We need a seal between the canopy and the lower shell of a drone's body, to keep driven rain off the electronics. Quantity: 100 a year.

Both rims follow the same outline. From the body's centre, its corners in the first quadrant are at (240, 48), (234, 92), (208, 152), (171, 207) and (94, 252) mm, mirrored into the other three, all rounded to 14 mm. Each rim is a formed plastic wall about 2 mm thick, measured inward from that outline. Where six arms pass out, the lower rim is replaced by rubber collars of the same height, 6 mm thick, which start 1 mm outside the outline.

Clamped, the rims stand 2 mm apart. The seal stays on the canopy when that is lifted off for service. Inside, the nearest deck edge is 12 mm from the outline. Formed rims are never quite flat, so allow for that.

Formed rims need a seal that gives easily, since only light plastic walls press on it. Closed-cell foam does that and doesn't soak up water.

It is 3 mm thick when free and 2 mm when clamped. That squeeze of a third lets the rims wander by some tenths of a millimetre before a gap opens.

The strip is 5 mm wide from the outline inward. It covers the 2 mm walls with 3 mm to spare on the inside, fits on the 6 mm collars, and stays 7 mm clear of the deck. The spare width doesn't make up for rims that are out of line, since the foam is squeezed only where the two walls face each other: 1 mm out leaves 1 mm of seal, and 2 mm out leaves none. Its inner corners are 9 mm radius, so the width holds round the bends.

I cut it as one closed ring from sheet, about 480 by 504 mm. Strip would cost less foam but leave a joint to leak. The ring is bonded to the canopy.

The model, in build123d:

```python
"""Rim gasket."""

from build123d import *

Z = Vector(0, 0, 1)
CUT = Mode.SUBTRACT
SHELL_CORNER = 14
GASKET_FREE = 3
FLANK = [(240, 48), (234, 92), (208, 152)]
CHEEK, NOSE = (171, 207), (94, 252)


def rounded(corners, radius):
    """A polygon with round corners."""
    turn = sum(a[0] * b[1] - a[1] * b[0] for a, b in zip(corners, corners[1:] + corners[:1]))
    with BuildSketch() as outline:
        Polygon(*(corners if turn > 0 else corners[::-1]), align=None)
        if radius:
            fillet(outline.vertices(), radius)
    return outline.sketch


def quartered(corners):
    """The corners of the first quadrant, mirrored all round."""
    half = [*corners, *((-x, y) for x, y in corners[::-1])]
    return half + [(-x, -y) for x, y in half]


def inset(corners, by):
    """The corners of an anticlockwise polygon whose sides have moved in."""
    spots = [Vector(c) for c in corners]
    inward = [Z.cross(b - a).normalized() for a, b in zip(spots, spots[1:] + spots[:1])]
    return [tuple(p + (inward[k - 1] + inward[k]) * by / (1 + inward[k - 1].dot(inward[k])))[:2] for k, p in enumerate(spots)]


RIM = quartered([*FLANK, CHEEK, NOSE])


def rim(by):
    return rounded(inset(RIM, by), SHELL_CORNER - by)


with BuildPart() as part:
    extrude(rim(0), GASKET_FREE)
    extrude(rim(5), GASKET_FREE, mode=CUT)

result = part.part
```
